- Protects a robot's wiring where it rises through the hollow input shaft of the base reducer.
- Datum: the reducer's output face, z up.
- Input shaft: 36 mm bore from z −90 to −1, turning at up to 4000 rpm.
- Output ring: 45 mm opening, turning slowly through ±240°.
- The shoulder casting is bolted onto the output face. It has a recess 54.5 mm across and 3 mm deep, and a 30 mm hole above it.
- Wiring: a 16 mm bundle, threaded through with plugs up to 18 × 10 mm. It twists and rubs lightly.
- No grease or coolant reaches it.
- Needed: 600 a year.

The wires must never touch a shaft spinning at 4000 rpm, so the sleeve stays with the slow output and stands free inside the shaft. Acetal is slippery against cable jackets and turns cleanly; 600 a year do not call for a mould.

The tube is 34 mm outside and 30 mm inside. That leaves 1 mm all round to the shaft, and the bore matches the hole above. Only the chamfer at the bore's upper end leaves a groove there, 0.8 mm deep; a plug is at most 20.6 mm across its corners and is easily steered past it. It reaches to z −94, 4 mm beyond the shaft's lower end, and so covers that spinning edge.

A 54 mm flange spans the 45 mm opening and lies in the casting's recess. It is 2.96 mm thick in 3 mm of depth, so bolting the joint shuts it in without squeezing it, and it needs no screws. An ordinary ±0.1 mm on both sizes would use up that 0.04 mm, so the flange is turned to 2.96 +0/−0.1 and the recess cut to 3 +0.1/−0. The edges are broken by up to 0.8 mm where wires pass.

CAD program (OpenSCAD, mm):

```openscad
/* J1 sleeve.

Drawn with z = 0 at the underside of the robot's base, z up: the reducer's output face, the brief's datum, lies at z = 255 (J1_TOP).
*/

$fn = 96;

PLAY = 0.04;  // off the diameter of a spigot or a sliding shaft
DECK_TOP = 204;
J1_BELT_LEVEL = 165;  // the pulleys' inner faces, along the joint's axis
J1_REDUCER_LENGTH = 51;
J1_BORE = 36;
J1_TOP = DECK_TOP + J1_REDUCER_LENGTH;

start = J1_BELT_LEVEL - 4;
shoulder = J1_TOP + PLAY;
end = J1_TOP + 3;
tube_r = (J1_BORE - 2) / 2;
flange_r = 54 / 2;
bore_r = (J1_BORE - 6) / 2;
edge = 0.8;  // chamfer on every outside corner

// The half section (radius, z), swept round z
rotate_extrude()
    polygon([
        // outside
        [tube_r - edge, start],
        [tube_r, start + edge],
        [tube_r, shoulder],
        [flange_r - edge, shoulder],
        [flange_r, shoulder + edge],
        [flange_r, end - edge],
        [flange_r - edge, end],
        // inside
        [bore_r + edge, end],
        [bore_r, end - edge],
        [bore_r, start + edge],
        [bore_r + edge, start]
    ]);
```
